Design the wheel-side half of a toy robot's gearbox; it must fit either shoe. Datum: the axle at the joint face, x toward the motor, z toward the wheel.

- Shafts along z: a 2 mm axle, right through; 1 mm pins at x = 6.15 and 12.45, ending at z = 4.2.
- Gears: up to 10 mm across, to z = 3.15. The middle one's hub ends at 2.05. The third has a 2.7 mm recess, floor at 2.45, and a moulding scar at radius 2.5.
- Motor: 10 by 8 (along z) by 15 mm, from x = 19.6. Its 4 mm nose faces the gears; its end cap and two tags, at y = ±3, stand out behind.
- Wheel hub: from z = 5.45.
- Roller pin: 1.7 mm shank, at x = 31, y = 8.4 or -8.4 by shoe, shoulder at z = 5.1.
- Cover: 2 mm tapping screws at x = -8.4 and the unused roller place; 1.26 mm holes at x = 17.8, y = ±4.1.
- Shoe: 2.9 mm hole at x = 12.45, slot at x = 29.
- Axle torque: 12 mN m.
- 200,000 a year.

Small gears need exact shaft distances. One moulding core forms all three shaft holes, so assembly can't shift them. Acetal serves as the bearing too.

The half is 5.1 mm deep, 0.35 mm short of the wheel's hub. Its floor is 1.8 mm thick and carries the axle in a 2.06 mm bore. Bosses of 2.4 mm give the thin pins a longer hold: 1.75 mm for the middle one, 1.42 mm for the other, beyond lead-ins of 0.3 mm. The second boss enters the gear's recess, 0.03 mm from its floor, and so keeps that gear in mesh. A ring groove, 0.6 mm deep, clears the moulding scar.

The motor lies in a half cradle with a flat, which stops it turning.

Three equal lugs have 1.65 mm holes. That size suits the tapping screws and grips the roller pin's 1.7 mm shank. With a lug on each side, the piece is symmetric and fits either shoe. Two 1.2 mm dowels locate the cover, and two 2.8 mm pegs the shoe.

CAD program (build123d, mm):

```python
"""Gearbox base."""

import math
from build123d import *

RIB_DRAFT = 1.0
GATE_SINK = 0.6  # room for a gate's scar where it faces another piece
PLAY = 0.1
PIN_TIGHT = 0.02
SLIP = 0.06
LEAD = 0.3  # chamfer on pegs and in the mouths of their bores
PILOT, CLEAR, BOSS = 1.65, 2.3, 4.2
WELL_FLOOR = 1.4
WHEEL_D = 16
AXLE_D = 2
AXLE_PLAY = 0.06
ROLLER_D = 8
MODULE = 0.3
PINION_TEETH = 10
SECOND_TEETH = 32
AXLE_TEETH = 31
SECOND_AT = MODULE * (PINION_TEETH + AXLE_TEETH) / 2
CROWN_AT = SECOND_AT + MODULE * (PINION_TEETH + SECOND_TEETH) / 2
GEAR_END, GEAR_PIN_D, GEAR_PIN_L, GEAR_PIN_END = 3.15, 1, 10, 4.2
GEAR_GATE, GATE_GROOVE = 2.5, 2  # the gate scars of the crown gear and the second gear run at this radius, in grooves of the gearbox that are so wide
PIN_BOSS, CROWN_RECESS, SECOND_HUB = 2.4, 0.7, 5.2  # the base's bosses hold the pins upright, and the crown gear in mesh
BOX_TILT = 8
BOX_HALF = 5.1
BOX_SIDE = 6.3
BOX_NOSE = 6.1
BOX_ROOM = 3.3
BOX_WALL = 1
BOX_LUG = 8.4  # one lug stands so far behind the axle, and one to each side of the motor: the upper takes a screw, the lower the toe roller
LUG_AT = (BOX_LUG * math.cos(math.radians(BOX_TILT)) - (WHEEL_D - ROLLER_D) / 2) / math.sin(math.radians(BOX_TILT))
BOX_LUGS, BOX_DOWELS, BOX_DOWEL_D = [(-BOX_LUG, 0), (LUG_AT, -BOX_LUG), (LUG_AT, BOX_LUG)], [(17.8, -4.1), (17.8, 4.1)], 1.2
BOX_PEGS, BOX_PEG_D, BOX_PEG_L = [CROWN_AT, 29], 2.8, 2
MOTOR_AT = 19.6
MOTOR_D = 10
MOTOR_FLATS = 8
MOTOR_L = 15
MOTOR_NOSE = 4
BOX_END = MOTOR_AT + MOTOR_L + BOX_WALL + PLAY
SUB = Mode.SUBTRACT


def tan(degrees):
    return math.tan(math.radians(degrees))


def prism(face, z0, z1, taper=0.0):
    """A face of the parting plane, drawn out from z0 to z1; with taper it narrows on the way."""
    with BuildPart() as solid:
        extrude(face.moved(Pos(0, 0, z0)), z1 - z0, dir=(0, 0, 1), taper=taper)
    return solid.part


def post(at, d, z0, z1, draft=RIB_DRAFT):
    """A drafted round: d across at z0, wider toward z1 (narrower, if the draft is negative)."""
    plane = Plane((*at, z0), z_dir=(0, 0, math.copysign(1, z1 - z0)), x_dir=(0.6, 0.8, 0))
    length = abs(z1 - z0)
    return Solid.make_cone(d / 2, d / 2 + length * tan(draft), length, plane) if draft else Solid.make_cylinder(d / 2, length, plane)


def peg(at, d, z0, z1):
    """A pin that stands on z0, with a lead-in on its tip."""
    pin = post(at, d, z0, z1, 0)
    return pin.chamfer(LEAD, None, [pin.edges().filter_by(GeomType.CIRCLE).sort_by(Axis.Z)[-1 if z1 > z0 else 0]])


def mouth(at, d, z, way=1):
    """The lead-in of a bore that starts at z and runs up, or down."""
    return post(at, d + 2 * LEAD, z, z + way * (LEAD + 0.1), -45)


def block(x0, y0, x1, y1, z0, z1, draft=RIB_DRAFT):
    """A drafted rib or pad: its given size at z0, wider toward z1 (narrower, if the draft is negative)."""
    (x0, x1), (y0, y1) = sorted((x0, x1)), sorted((y0, y1))
    ends = [Wire.make_polygon([(x0 - g, y0 - g, z), (x1 + g, y0 - g, z), (x1 + g, y1 + g, z), (x0 - g, y1 + g, z)])
            for z, g in ((z0, 0), (z1, abs(z1 - z0) * tan(draft)))]
    if not draft:
        return Solid.make_box(x1 - x0, y1 - y0, abs(z1 - z0), Plane((x0, y0, min(z0, z1))))
    return Solid.make_loft(ends, ruled=True)


def clear_holes(places, z0=-3, z1=WELL_FLOOR + 1):
    return [post(at, CLEAR, z0, z1, 0) for at in places]


def box_outline(grow=0.0, end=BOX_END):
    nose, side = BOX_NOSE + grow, BOX_SIDE + grow
    with BuildSketch() as plan:
        with BuildLine():
            ThreePointArc((0, nose), (-nose, 0), (0, -nose))
            Polyline((0, -nose), (SECOND_AT - 1, -side), (end + grow, -side), (end + grow, side), (SECOND_AT - 1, side), (0, nose))
        make_face()
    return plan.face()


def gearbox_notches():
    """Half holes in the seam for the motor's nose and for its end cap with the tags."""
    return [Solid.make_cylinder(MOTOR_NOSE / 2 + 0.02, 3, Plane((MOTOR_AT - 2, 0, 0), (0, 0, -1), (1, 0, 0))),
            block(BOX_END - 2, -4, BOX_END + 0.5, 4, -1, 2.1, 0)]


base = True

shafts = [(SECOND_AT, 0), (CROWN_AT, 0)]
pin_mouths = (SECOND_HUB - GEAR_END + PLAY, GEAR_END - CROWN_RECESS + 0.03) if base else (BOX_ROOM, BOX_ROOM)
pin_floor = GEAR_PIN_END if base else GEAR_PIN_L - GEAR_PIN_END + 0.25
with BuildPart() as half:
    add(prism(box_outline(), 0, BOX_HALF, 1))
    for x, y in BOX_LUGS:
        with BuildSketch():
            with Locations(Location((x, y), -math.copysign(90, y) if y else 0)):
                Circle(BOSS / 2)
                Rectangle(3, BOSS, align=(Align.MIN, Align.CENTER))
        extrude(amount=BOX_HALF if base else WELL_FLOOR, taper=1)
    add([peg((x, 0), BOX_PEG_D, BOX_HALF - 0.1, BOX_HALF + BOX_PEG_L) for x in BOX_PEGS + ([] if base else [SECOND_AT])])  # the cover's third closes a pin's hole
    add(prism(box_outline(-BOX_WALL, MOTOR_AT), 0, BOX_ROOM, 1), mode=SUB)
    with BuildSketch(Plane.YZ.offset(MOTOR_AT - PLAY / 2)):  # cradle of the motor
        Circle(MOTOR_D / 2 + PLAY / 2)
        Rectangle(20, MOTOR_FLATS + PLAY, mode=Mode.INTERSECT)
    extrude(amount=MOTOR_L + PLAY, mode=SUB)
    add(gearbox_notches(), mode=SUB)
    add(post((0, 0), AXLE_D + AXLE_PLAY, 0, BOX_HALF, 0) + mouth((0, 0), AXLE_D + AXLE_PLAY, BOX_ROOM), mode=SUB)
    if base:
        add([post(at, PIN_BOSS, z, BOX_ROOM + 0.1) for at, z in zip(shafts, pin_mouths)])
    add([post(at, GEAR_PIN_D + PIN_TIGHT, 0, pin_floor, 0) + mouth(at, GEAR_PIN_D + PIN_TIGHT, z) for at, z in zip(shafts, pin_mouths)], mode=SUB)
    add([post(at, PILOT, 0, BOX_HALF, 0) + mouth(at, PILOT, BOX_HALF, -1) for at in BOX_LUGS] if base else clear_holes(BOX_LUGS, 0, WELL_FLOOR), mode=SUB)
    add([post(at, 3.2, 0, BOX_ROOM + 0.1) for at in BOX_DOWELS])
    if base:
        add([peg(at, BOX_DOWEL_D, 1, -1.5) for at in BOX_DOWELS])
    else:
        add([post(at, BOX_DOWEL_D + SLIP, 0, 1.9, 0) + mouth(at, BOX_DOWEL_D + SLIP, 0) for at in BOX_DOWELS], mode=SUB)
    with BuildSketch(Plane.XY.offset(BOX_ROOM)):  # groove for the gate scar of the gear that runs over this floor
        with Locations((CROWN_AT if base else SECOND_AT, 0)):
            Circle(GEAR_GATE + GATE_GROOVE / 2)
            Circle(GEAR_GATE - GATE_GROOVE / 2, mode=SUB)
    extrude(amount=GATE_SINK, taper=10, mode=SUB)

result = half.part
```
